An oiled felt wheel, 36 mm across and 10 mm thick with a 7.3 mm bore, lubricates a worm by rolling against it at about 820 rpm, and this axle carries it. The axle stands out from a 15 mm aluminium wall, in an 8 mm hole 27 mm from the worm's parallel axis, and the turns to be oiled are centred 50 mm from the wall's inner face. The worm is 20.5 mm across, so the felt is squeezed by 18 + 10.25 − 27 = 1.25 mm and the side load is slight; 400 axles a year run in an oily gear case.

With so little load, the axle only has to put the felt in the right place and let it turn. Brass C360 is quick to turn from bar and runs well against oiled felt.

The body is 11 mm thick and 45 mm long. Its end is a shoulder for the felt, and half the felt's thickness on top of 45 mm puts its middle 50 mm from the wall, over the turns that mesh. At 11 mm the body stays more than 11 mm clear of the worm.

The felt runs on a 7 mm pin, with 0.3 mm play in its bore. A groove 4 mm in diameter takes a clip 0.3 mm beyond the felt, so the wheel is kept on without being pinched.

At the other end a seat 12 mm long and 8.04 mm in diameter is pressed into the wall with 0.04 mm interference, so no screw is needed. Its end is tapered over 1 mm to start in the hole.

The model, in OpenSCAD:

```openscad
// Felt axle.

$fn = 96;

BLOCK_D = 100;
CLIP_GROOVE = [4, 0.8];
FELT_T = 10;
AXLE_SEAT = [8, 12];
AXLE_BODY = [11, (BLOCK_D - FELT_T) / 2];
AXLE_PIN = [7, FELT_T + 3];

function groove(radius, size, z) = [
    [radius, z],
    [size[0] / 2, z],
    [size[0] / 2, z + size[1]],
    [radius, z + size[1]]
];

AXLE = [
    [AXLE_SEAT[0] / 2 - 0.4, -AXLE_SEAT[1]],
    [AXLE_SEAT[0] / 2 + 0.02, 1 - AXLE_SEAT[1]],
    [AXLE_SEAT[0] / 2 + 0.02, 0],
    [AXLE_BODY[0] / 2, 0],
    [AXLE_BODY[0] / 2, AXLE_BODY[1]],
    [AXLE_PIN[0] / 2, AXLE_BODY[1]],
    each groove(AXLE_PIN[0] / 2, CLIP_GROOVE, AXLE_BODY[1] + FELT_T + 0.3),
    [AXLE_PIN[0] / 2, AXLE_BODY[1] + AXLE_PIN[1]]
];

// The half section inside a turned outline of (radius, z).
module solid_section(profile) {
    polygon([
        [0, profile[0][1]],
        each profile,
        [0, profile[len(profile) - 1][1]]
    ]);
}

module axle() {
    rotate_extrude() solid_section(AXLE);
}

axle();
```
